In a robot's wrist, the head tilts between two cheeks. On one side its pivot must also let a drive shaft through. Distances run along the pivot's axis from the wrist's middle.

- Head: side face at 31.5, with a recess 40.04 across and 2 deep, a 24.5 bore beyond it, and four M3 threads on a 32 circle.
- Cheek: a ball bearing 40 x 52 x 7, from 36 to 43, with a 0.5 shim outside it.
- Shaft: 12 mm, up to 1,520 rpm, in two needle cups 16 across and 10 long.
- Thrust washers on the shaft end at 23.5 and begin at 45. The pivot lies between them and sets the shaft's end play, 0.1 in all.
- Radial load: about 500 N.
- Twelve a year.

The piece is a bearing seat outside and a bearing seat inside, which must run true to each other. I turn it from 42CrMo4 bar and grind the bore for the needle cups.

- Length: 21.4, from 23.55 to 44.95. That leaves 0.05 to each washer and holds both cups end to end.
- Outside: one 40 mm diameter serves as spigot in the head and as seat for the ball bearing. A 44 collar bears on the shim.
- Inner end: a 24 nose reaches into the head, so that the inner cup has support over its full length.
- Bore: 15.98, a press fit for the cups.

Four M3 screws pass through lengthwise, their heads sunk 3.2, so that they end just below the end face. The counterbores leave only 0.75 mm of wall at the bearing seat's outer end. I accept that, because it affects just over 1 mm of the seat's 7.

The part in CadQuery (millimetres):

```python
"""Hollow trunnion."""

import cadquery as cq

CLEAR = {3: 3.4, 4: 4.5, 5: 5.5, 6: 6.6, 8: 9, 12: 13.5}
COUNTERBORE = {3: 6.5, 4: 7.8, 5: 9.5, 6: 11, 8: 15}
LEAD = 0.5  # lead-in chamfer
PIVOT_BEARING = (40, 52, 7)
PIVOT_Y = 36
RING_Y = 47
BARREL_Y = 31.5
TRUNNION_SPIGOT = 2
TRUNNION_NOSE = 24
CROSS_PCD = 32
CROSS_BEARING = (12, 16, 10)
THRUST_WASHER = (22, 1.5)
SHIM = (18, 0.5)
END_PLAY = 0.05
PINION_BACK = 22

journal, collar = PIVOT_BEARING[0] / 2 + 0.005, PIVOT_Y + PIVOT_BEARING[2] + SHIM[1]
shoulder = BARREL_Y - TRUNNION_SPIGOT

SLEEVE_Y = (PINION_BACK + THRUST_WASHER[1] + END_PLAY, RING_Y - SHIM[1] - THRUST_WASHER[1] - END_PLAY)  # ends of the hollow trunnion
CROSS_SCREW_SEAT, CUP_SEAT = SLEEVE_Y[1] - 3.2, CROSS_BEARING[1] - 0.02  # N7, for the needle cups
bore = CUP_SEAT

seat, nose, (low, high) = bore / 2, TRUNNION_NOSE / 2, SLEEVE_Y

# half section of (radius, z)
pivot = (
    cq.Workplane("XZ")
    .polyline([
        (journal - LEAD, shoulder),
        (journal, shoulder + LEAD),
        (journal, collar),
        (journal + 2, collar),
        (journal + 2, high),
        (seat + 0.3, high),
        (seat, high - 0.3),
        (seat, low + 0.3),
        (seat + 0.3, low),
        (nose - LEAD, low),
        (nose, low + LEAD),
        (nose, shoulder),
    ])
    .close()
    .revolve(360, (0, 0), (0, 1))
)

pivot = (
    pivot.copyWorkplane(cq.Workplane("XY", origin=(0, 0, high)))
    .polarArray(CROSS_PCD / 2, 45, 360, 4)
    .cboreHole(CLEAR[3], COUNTERBORE[3], high - CROSS_SCREW_SEAT)
)

result = pivot
```
